- Closes the hollow outer end of a plastic hand knob on a boat seat, so that it looks finished and doesn't fill with water.
- Opening: 41 mm in diameter and 3 mm deep from the knob's end face, with a ledge 0.8 mm wide all round at the bottom. Behind the ledge the knob is empty.
- The knob is black PA6, already moulded over a steel stud.
- The lid must lie flush at its edge and never come off, since the palm rubs over it.
- There is no need to open it again.
- Sun, salt spray, up to 70 °C; 12,000 a year.

Since the knob is never opened again, a permanent joint is simplest. The lid is moulded in the same black PA6, so it can be welded ultrasonically onto the ledge. That needs no glue or screws, and the colours match.

It is a disc 40.8 mm in diameter and 3 mm thick at the rim, which brings its edge flush with the knob's end. The side narrows by 0.1 mm in radius toward the outer face, as draft from a parting line on the rim. The outer edge is rounded by 0.8 mm, so the palm meets no sharp corner.

The face is dished by 1 mm, which leaves 2 mm in the middle. A wholly flat underside wouldn't weld reliably: flat on flat gives the ultrasound no edge to melt first, so the lid could leak or come off. A pointed ridge wouldn't surely cure that, since melted PA6 sets before it has spread over the ledge. So the underside has a ring, 2 mm thick at its root and 3 mm deep, that goes into the hollow, whose mouth inside the ledge is 39.4 mm wide. The ring's first 1 mm is 39 mm in diameter and leads it in. From there it widens at about 45 degrees to 40.2 mm, so it first touches the ledge's inner edge in a thin line, where the melting starts. It overlaps the ledge by 0.4 mm all round and melts its way 1.8 mm down the inner edge, until the flat rim outside the ring lands on the ledge. The knob's wall must be held from outside meanwhile, so that it doesn't spread. Lid and knob must be welded dry, since damp PA6 foams in the weld.

A lid as wide as the opening, 41 mm, would have no clearance and could jam before it reaches the ledge. Its 40.8 mm leaves 0.1 mm all round.

The model, in OpenSCAD:

```openscad
// Knob lid. A dished disc, welded ultrasonically onto its seat in the knob.

$fn = 192;

KNOB_FACE_R = 20.5;
KNOB_DISH = 1;
LID_T = 3;
LID_GAP = 0.1;  // all round, in the knob's opening

// The ring under the lid, as moulded: it melts its way down the ledge's inner edge
HOLLOW_R = 19.7;  // the hollow's mouth, inside the ledge
WELD = 0.4;  // overlap with the ledge, all round
LEAD_GAP = 0.2;
LEAD_H = 1;
RING_T = 2;
RING_H = 3;

lid_r = KNOB_FACE_R - LID_GAP;
ring_r = HOLLOW_R + WELD;
lead_r = HOLLOW_R - LEAD_GAP;
tip = -LID_T - RING_H;
ring = [  // its sides lean by about a degree, as draft
    [ring_r, -LID_T],
    [ring_r - 0.02, tip + LEAD_H + ring_r - lead_r],  // a sloped shoulder, which touches the ledge in a line
    [lead_r, tip + LEAD_H],
    [lead_r - 0.02, tip],
    [ring_r - RING_T + 0.05, tip],
    [ring_r - RING_T, -LID_T],
];

dish_r = KNOB_FACE_R - 1.5;  // the dish's edge, on the top face
dish = (dish_r ^ 2 + KNOB_DISH ^ 2) / (2 * KNOB_DISH);

edge_fillet = 0.8;
lean = atan(0.1 / LID_T);  // draft of the lid's side
fillet_x = lid_r - 0.1 - edge_fillet / tan((90 + lean) / 2);

// Points of an arc around c, from angle a to angle b
function arc(c, r, a, b, n) =
    [for (i = [0:n]) let (t = a + (b - a) * i / n) c + r * [cos(t), sin(t)]];

// The dish, from the axis to its edge
function dish_arc(n) =
    [for (i = [0:n]) let (t = asin(dish_r / dish) * i / n)
        [dish * sin(t), dish - KNOB_DISH - dish * cos(t)]];

module lid() {
    rotate_extrude()
        polygon(concat(
            dish_arc(16),
            arc([fillet_x, -edge_fillet], edge_fillet, 90, lean, 16),
            [[lid_r, -LID_T]],
            ring,
            [[0, -LID_T]]
        ));
}

lid();
```
